- Clamps a lamp's friction joint and sets its stiffness, with the lamp's cable running through it.
- Datum: the floor of a round chamber, 13 mm across, open at its far end.
- A spigot ends 0.2 mm below that floor, tapped M8 x 0.75 to a depth of 8.5 mm.
- Two nested disc springs, 8.2 mm bore and 12.8 mm outside, lie on the floor. They are 0.9 mm high when set.
- A 4.2 mm flex comes through the middle and turns a corner just beyond.
- Stiffness must be reset from the open end with the flex in place.
- Clamping force 440 N; about 1,130 N when the arm is pulled with 40 N.
- Needed: 60,000 a year.

The cable decides the shape: a hollow screw with a 6 mm bore, its mouth rounded to 1.2 mm where the flex turns. Under the fine thread 0.54 mm of wall is left, about 11 mm² in all, so 1,130 N gives roughly 100 MPa. Hardened bolt steel (23MnB4) takes that easily.

The 8 mm shank passes through springs and gap and engages 6.9 mm of thread, without reaching the end of the tapping.

The head is 12.6 mm across and only 1.3 mm high. Two flats, 10 mm apart, leave 1.5 mm to the chamber wall on each side, so a forked key can straddle the flex.

At this volume the screw is headed with its bell mouth, trimmed to the flats and thread-rolled while solid, then drilled through and hardened. The thread stops one pitch short of the head, as rolling requires. Thread locker holds the setting.

CAD program (CadQuery, mm):

```python
"""Pivot screw. z = 0 is the underside of its head, 0.9 mm above the chamber's floor when set."""

import cadquery as cq

EDGE = 0.2
MOUTH_R = 1.2
SCREW_D, SCREW_PITCH, SCREW_L, SCREW_BORE = 8, 0.75, 8, 6  # hollow pivot screw, M8 x 0.75
SCREW_HEAD_D, SCREW_HEAD_H, SCREW_FLATS = 12.6, 1.3, 10  # a forked key takes the flats on each side of the flex
UP = (True, True, False)


def rolled_d(d, pitch):
    """A shank before its thread is rolled."""
    return round(d - 0.65 * pitch, 2)


def rolled_shank(d, pitch, length):
    """Below a head at z = 0, threaded to one pitch short of it."""
    neck = cq.Workplane("XY").circle(rolled_d(d, pitch) / 2).extrude(-pitch)
    thread = cq.Workplane("XY").workplane(offset=-pitch).circle(d / 2).extrude(-(length - pitch))
    return neck.union(thread)


part = (
    cq.Workplane("XY")
    .circle(SCREW_HEAD_D / 2)
    .extrude(SCREW_HEAD_H)
    .intersect(cq.Workplane("XY").box(SCREW_HEAD_D, SCREW_FLATS, SCREW_HEAD_H, centered=UP))
    .union(rolled_shank(SCREW_D, SCREW_PITCH, SCREW_L))
    .faces(">Z")
    .workplane(origin=(0, 0, 0))
    .hole(SCREW_BORE)
)
part = part.faces(">Z").edges(cq.selectors.RadiusNthSelector(0)).fillet(MOUTH_R)
part = part.faces("<Z").edges(cq.selectors.RadiusNthSelector(0)).chamfer(EDGE)

result = part
```
